- Fulcrum of a pair of spring dividers: two flat steel legs rock on it, and it keeps them in one plane.
- Datum: the pivot axis. Each hardened leg is ground to 2.5 mm thick and has a hollow round seat of 8 mm diameter centred on the axis, one leg from each side.
- A spring presses the two legs inward with 31 to 95 N. Nothing else holds the part.
- Each leg swings 26 degrees.
- The points are 200 mm from the axis. Side play there should be as small as free rocking allows.
- A snag puts 20 N sideways on one point.
- The spring's ends lie beside the legs' faces and come within 8.5 mm of the axis.
- Damp sheds, a little oil. 50,000 a year.

The part needs a waist for the seats and a flange on each side of the legs. I turn both from one piece of free-cutting steel bar, so nothing has to be joined. Hardened legs rock on it under constant pressure, so it is case hardened, then blackened.

The groove decides the play at the points. I grind it to 2.55 mm, 0.05 mm over the leg; over about 13 mm of guided length that gives about 0.75 mm each way at 200 mm. Wider flanges would guide better, but the spring's ends come within 8.5 mm of the axis, so I stop at 15.5 mm diameter, 0.75 mm clear of them.

The waist is 7.9 mm, so the 8 mm seats close on it without jamming. The flanges are 2 mm thick, with their outer edges broken by 0.4 mm.

The model, in CadQuery:

```python
"""Spool."""

import cadquery as cq

LEG_T = 2.5
SEAT_D = 8
SIDE_PLAY = 0.05  # of the ground leg in the spool's groove
FLANGE_D, FLANGE_T, FLANGE_EDGE = 15.5, 2, 0.4
GROOVE_W = LEG_T + SIDE_PLAY  # waist and flanks are ground in one plunge
WAIST_D = SEAT_D - 0.1


spool = (
    cq.Workplane("XY")
    .circle(FLANGE_D / 2)
    .extrude(GROOVE_W / 2 + FLANGE_T, both=True)
    .faces("<Z or >Z")
    .edges()
    .chamfer(FLANGE_EDGE)
)
groove = (
    cq.Workplane("XY")
    .circle(FLANGE_D / 2)
    .circle(WAIST_D / 2)
    .extrude(GROOVE_W / 2, both=True)
)

result = spool.cut(groove)
```
